- Closes the rear doorway of a robot's body against rain and wheel spray.
- Datum: road under the axle; x forward, z up, in mm.
- Rear wall: outer face at x -90. A 1.5 gasket lies on it.
- Doorway: y ±78, up to z 222. It also cuts the floor (underside z 104) forward to x -82.
- M5 threads in the wall: y ±92, z 128 and 212.
- Side walls reach below the floor at y ±111 and beyond. Switches start above z 270.
- A bracket will be welded to the inner face, feet out to y ±75, at z 132. Its foam pad, glued on after coating, presses on a 2.7 kg battery.
- Worst load: the battery at 5 g, 132 N, plus the pad's squeeze.
- 200 robots a year, one each.

The doorway is open at the rear and also through the corner of the floor, so a flat cover would leave a slot facing the road. I fold a 20 mm lip under the floor. It reaches x -71.5 and overlaps the remaining floor by about 10.

The sheet is 2 mm 5052, laser cut, with one bend, and powder coated once the bracket is welded on. The pad's bracket pushes between screws that sit 184 apart, so the door has to stay flat enough to squeeze its gasket.

It is 204 wide and reaches z 232. That gives the gasket a land of 24 at each side, with room for the screws, and 10 above the doorway. The lip passes between the side walls with 9 to spare. Four 5.5 mm holes take the M5 screws, and the top corners are rounded to 8 for the hand.

The part in FreeCAD (millimetres):

```python
"""Battery door. x = 0 is its inner face, which lies at x -91.5 on the robot; y and z are the robot's."""

import math

import FreeCAD as App
import Part
from FreeCAD import Vector

SIDES = (-1, 1)  # right, left
THIN = 1.5
SHEET = 2
PLATE = 3
STOUT = 4
BEND_R = {THIN: 1.5, SHEET: 2, PLATE: 4, STOUT: 5}
CLEAR = {3: 3.4, 4: 4.5, 5: 5.5, 6: 6.6, 8: 9}
TUB_FLOOR = 104
DOOR_HALF = 102
DOOR_TOP = 232
DOOR_LIP = 20
DOOR_SCREWS = [(s * 92, z) for z in (128, 212) for s in SIDES]
DOOR_R = 8


def folded(lip, floor, top, t, y):
    """The section of a folded sheet at y: the inner face runs along z = floor and x = 0, and the metal lies outside it."""
    r = BEND_R[t]
    cx, cz = r, floor + r  # centre of the bend
    k = math.sqrt(0.5)

    def bend(radius, start, end):
        middle = Vector(cx - radius * k, y, cz - radius * k)
        return Part.Arc(start, middle, end).toShape()

    near = [Vector(lip, y, floor), Vector(cx, y, floor), Vector(0, y, cz), Vector(0, y, top)]
    far = [Vector(-t, y, top), Vector(-t, y, cz), Vector(cx, y, floor - t), Vector(lip, y, floor - t)]
    return Part.Face(Part.Wire([
        Part.makeLine(near[0], near[1]),
        bend(r, near[1], near[2]),
        Part.makeLine(near[2], near[3]),
        Part.makeLine(near[3], far[0]),
        Part.makeLine(far[0], far[1]),
        bend(r + t, far[1], far[2]),
        Part.makeLine(far[2], far[3]),
        Part.makeLine(far[3], near[0]),
    ]))


def holes(points, diameter, depth):
    """Cutters for round holes that reach depth to each side of the plane x = 0."""
    return [Part.makeCylinder(diameter / 2, 2 * depth, Vector(-depth, y, z), Vector(1, 0, 0)) for y, z in points]


piece = folded(DOOR_LIP, TUB_FLOOR, DOOR_TOP, SHEET, -DOOR_HALF).extrude(Vector(0, 2 * DOOR_HALF, 0))

# the two top corners
corners = [
    e for e in piece.Edges
    if abs(e.CenterOfMass.z - DOOR_TOP) < 0.01 and abs(abs(e.CenterOfMass.y) - DOOR_HALF) < 0.01
]
piece = piece.makeFillet(DOOR_R, corners)

piece = piece.cut(holes(DOOR_SCREWS, CLEAR[5], 3))

result = piece
Part.show(result)
```
